- Covers the camera, fan and air sensor of a tilting camera head.
- Datum: the tilt axis, on the head's rear face; depth counts forward.
- Back plate: 5 mm thick; 2.9 mm tapping screws through it at (±40, ±55).
- Camera: looks left; body 62 × 44 × 44 mm, its middle 3 mm left of the axis; lens axis at depth 40, 22 mm below the axis. A lens hood with a 34 mm spigot sits there.
- Cable: leaves at the left, 31 mm above the axis, through a tab of the back plate, 22 mm wide and 49 mm deep. The shell must come off without unplugging it.
- Fan: 50 mm square, screws 40 mm apart, draws air in at the front through a washable mat, 80 × 3 mm, and a round duct, 79 mm inside.
- Sensor board: 44 × 34 × 1.6 mm, in that air, screws at (±17.5, 51).
- All within 85 mm of the tilt axis.
- A 100 N hand; mist; 50 a year.

Posts, duct seat and screw bosses all grow from the inside of one box, and 50 a year don't pay for a mould. So it is printed in PA12 powder, then tumbled and painted.

The box is 98 × 128 mm with 3 mm walls and ends at depth 100. Its rounded corners pass 78 mm from the tilt axis. Webs tie the four screw bosses to the walls.

Air enters through 41 holes of 4.5 mm in the front. A low ring behind them seats the duct, so the fan draws outside air only; a notch lets the sensor board reach in. Four posts carry the fan, and their shoulders hold the mat 2 mm off the front, so all of it filters and not just the spots behind the holes.

In the left wall are a 34.2 mm hole for the hood and a slot 22.5 mm wide, open at the rear. The slot slides over the cable's tab, so the shell comes off with the cable plugged in.

The part in CadQuery (millimetres):

```python
"""Head shell."""

import math
import cadquery as cq

SIDES = (-1, 1)
PILOT = 2.3  # for 2.9 tapping screws


def grid(a, b):
    """The four corners of a pattern a by b."""
    return [(i * a / 2, j * b / 2) for i in SIDES for j in SIDES]


def ring(d, count, start=0):
    """Evenly spaced spots on a circle."""
    return [(d / 2 * math.cos(a), d / 2 * math.sin(a)) for a in (math.radians(start + 360 * k / count) for k in range(count))]


HEAD_FAN = (50, 10, 40)
BOARD_T = 1.6
GLUE = 0.1
HEAD_W = 98
HEAD_H = 128
HEAD_WALL = 3
HEAD_CORNERS = (6, 12)
HEAD_EDGE = 5
HEAD_D = 100
BACK_T = 5
VENT_D, VENT_RINGS = 4.5, ((24, 8, 0), (47, 16, 11.25), (72, 8, 0), (67, 8, 22.5))  # circle, holes, first angle
HEAD_SCREWS = grid(HEAD_W - 18, HEAD_H - 18)
LENS_AT = (-40, -22)
HOOD_SPIGOT = 34
CABLE_AT = (-40, 31)
BUSH_TAB = (49, 22)
PRINT_PLAY = 0.25
DUCT_BORE, DUCT_T, PLENUM = 79, 2, 12  # a duct round all the vents lets the fan draw outside air only
FAN_POSTS, FAN_POST_D = grid(HEAD_FAN[2], HEAD_FAN[2]), 6.5
MAT_SEAT = (9, 2)
CLIMATE, CLIMATE_Z, CLIMATE_BOSS = (44, 34), 42, 6.5  # the board's sensor end reaches into the duct, ahead of fan and camera
CLIMATE_HOLES = [(s * 17.5, 9) for s in SIDES]
DUCT_SEAT = CLIMATE_BOSS + BOARD_T


def rods(spots, y, d, length):
    """Cylinders that start at y and run along +y, or along -y if the length is negative."""
    return cq.Workplane("XZ", origin=(0, y, 0)).pushPoints(spots).circle(d / 2).extrude(-length)


def block(xs, ys, zs):
    """A box between two limits on each axis."""
    size = [abs(b - a) for a, b in (xs, ys, zs)]
    return cq.Workplane("XY").box(*size, centered=False).translate((min(xs), min(ys), min(zs)))


def both(size):
    return -size / 2, size / 2


def head_body(depth, inset=0):
    """The head's outline, run forward from the back."""
    return (
        cq.Workplane("XZ", origin=(0, -BACK_T, 0))
        .rect(HEAD_W - 2 * inset, HEAD_H - 2 * inset)
        .extrude(depth)
        .edges("|Y and <X")
        .fillet(HEAD_CORNERS[0] - inset)
        .edges("|Y and >X")
        .fillet(HEAD_CORNERS[1] - inset)
    )


def screw_boss(x, z):
    """A screw boss with its webs to the walls."""
    x_in, z_in = x - math.copysign(3, x), z - math.copysign(3, z)
    x_out, z_out = math.copysign(HEAD_W / 2 - 2, x), math.copysign(HEAD_H / 2 - 2, z)
    webs = (
        cq.Workplane("XZ", origin=(0, -BACK_T, 0))
        .polyline([(x_in, z_in), (x_out, z_in), (x_out, z), (x, z), (x, z_out), (x_in, z_out)])
        .close()
        .extrude(14)
    )
    return rods([(x, z)], -BACK_T, 9, -14).union(webs)


def climate_screws():
    return [(x, CLIMATE_Z + z) for x, z in CLIMATE_HOLES]


front, inner = -HEAD_D, HEAD_WALL - HEAD_D
shell = (
    head_body(HEAD_D - BACK_T)
    .faces("<Y")
    .edges()
    .fillet(HEAD_EDGE)
    .cut(head_body(HEAD_D - BACK_T - HEAD_WALL, HEAD_WALL))
)
for x, z in HEAD_SCREWS:
    shell = shell.union(screw_boss(x, z))
shell = shell.cut(rods(HEAD_SCREWS, -BACK_T, PILOT, -10))

# the duct's seat, notched for the climate board
duct_seat = (
    cq.Workplane("XZ", origin=(0, inner, 0))
    .circle(DUCT_BORE / 2 + DUCT_T)
    .circle(DUCT_BORE / 2)
    .extrude(-DUCT_SEAT)
)
shell = shell.union(duct_seat).cut(
    block(both(CLIMATE[0] + 2 * PRINT_PLAY), (inner + CLIMATE_BOSS, inner + DUCT_SEAT), (0, CLIMATE_Z))
)

shell = shell.union(rods(FAN_POSTS, inner, *MAT_SEAT))
for spots, height in ((FAN_POSTS, PLENUM), (climate_screws(), CLIMATE_BOSS)):
    shell = shell.union(rods(spots, inner, FAN_POST_D, height)).cut(rods(spots, inner + height, PILOT, -8))

vents = [(0, 0)] + [p for vent_ring in VENT_RINGS for p in ring(*vent_ring)]
hood_hole = (
    cq.Workplane("YZ", origin=(-HEAD_W / 2, 0, 0))
    .center(*LENS_AT)
    .circle(HOOD_SPIGOT / 2 + GLUE)
    .extrude(HEAD_WALL)
)
cable_slot = block(
    (-HEAD_W / 2, HEAD_WALL - HEAD_W / 2),
    (0, -BUSH_TAB[0] - PRINT_PLAY),
    [CABLE_AT[1] + z for z in both(BUSH_TAB[1] + 2 * PRINT_PLAY)],
)
shell = shell.cut(rods(vents, front, VENT_D, HEAD_WALL)).cut(hood_hole).cut(cable_slot)

result = shell
```
